Design the plate that carries a drone's motor at the end of its arm. Origin on the motor axis, x outward along the arm.

The motor is 45 mm across and has four M3 holes on a circle of 19 to 25 mm, depending on make; its shaft end needs an 11 mm clear hole. It lifts with 30 N. Below, the plate rests on two nylon clamps, 5 mm thick and 30 wide, at x = ±25. Four M2.5 screws at (±25, ±12.5) go down through them.

When a side arm is folded, the outer end of this plate must land on a foam sleeve on the landing skid. The sleeve's near side is 31 mm from the motor axis, measured along the arm. All arms use the same plate. Carbon sheet is not available. 3,000 a year.

The plate is a short beam, 50 mm between clamps, with 30 N in the middle: 375 N mm. Across the motor axis the shaft hole and two slots leave 17.6 mm of metal. At 1.5 mm thick that gives 57 MPa, far below the 500 MPa of 7075-T6, and the plate stays stiff under the motor. It is drilled and routed from sheet, then anodised.

Eight radial slots, 3.2 mm wide, take M3 screws on any circle from 19 to 25 mm and let the motor be turned in 45° steps. A 41 mm disc round them leaves 6.4 mm of metal outside the slots; elsewhere the plate is 31 mm wide.

The inner end stops 31 mm from the axis. The outer end reaches 37 mm, so it overlaps the foam by 6 mm and the folded arm can't slip past the skid. A window with a bowed outer edge is cut near that tip.

The part in CadQuery (millimetres):

```python
"""Motor plate."""

import cadquery as cq

M25, M3 = 2.5, 3.0
CLEAR = {M25: 2.7, M3: 3.2}
ROUTER_R = 1.5  # smallest inside corner of a plate
WINDOW_R = 3.0
MOTOR_SCREWS = (50.0, 25.0)
MOTOR_T = 1.5
BOX_W = 31.0
BOX_END, BOX_TIP, BOX_BOW, BOX_CORNER_R = 31.0, 37.0, 3.0, 2.0
MOTOR_DISC_D, SHAFT_RELIEF_D = 41.0, 11.0
MOTOR_CIRCLES, MOTOR_SLOTS = (19.0, 25.0), 8  # for motors whose M3 holes lie 19 to 25 apart across the shaft
TIE_WINDOW_X, TIE_WINDOW_W, TIE_BOW = (28.0, 34.5), 18.0, 1.0


def box_outline(back, front):
    """The plate without its disc: straight sides, bowed ends and the four clamp screw holes."""
    h = BOX_W / 2
    return (
        cq.Workplane("XY")
        .moveTo(front - BOX_BOW, -h)
        .threePointArc((front, 0), (front - BOX_BOW, h))
        .lineTo(BOX_BOW - back, h)
        .threePointArc((-back, 0), (BOX_BOW - back, -h))
        .close()
        .extrude(MOTOR_T)
        .edges("|Z")
        .fillet(BOX_CORNER_R)
        .rarray(*MOTOR_SCREWS, 2, 2)
        .circle(CLEAR[M25] / 2)
        .cutThruAll()
    )


disc = cq.Workplane("XY").circle(MOTOR_DISC_D / 2).extrude(MOTOR_T)
r = MOTOR_DISC_D / 2
plate = (
    box_outline(BOX_END, BOX_TIP)
    .union(disc)
    .edges("|Z")
    .edges(cq.selectors.BoxSelector((-r, -r, -1), (r, r, MOTOR_T + 1)))
    .fillet(WINDOW_R)
)

small, large = MOTOR_CIRCLES
shaft_relief = cq.Workplane("XY").circle(SHAFT_RELIEF_D / 2).extrude(MOTOR_T)
slots = (
    cq.Workplane("XY")
    .polarArray((small + large) / 4, 0, 360, MOTOR_SLOTS)
    .slot2D((large - small) / 2 + CLEAR[M3], CLEAR[M3])
    .extrude(MOTOR_T)
)

# its outer edge is bowed like the plate's tip
(inner, outer), h = TIE_WINDOW_X, TIE_WINDOW_W / 2
tie = (
    cq.Workplane("XY")
    .moveTo(outer - TIE_BOW, -h)
    .threePointArc((outer, 0), (outer - TIE_BOW, h))
    .lineTo(inner, h)
    .lineTo(inner, -h)
    .close()
    .extrude(MOTOR_T)
    .edges("|Z")
    .fillet(ROUTER_R)
)

result = plate.cut(shaft_relief).cut(slots).cut(tie)
```
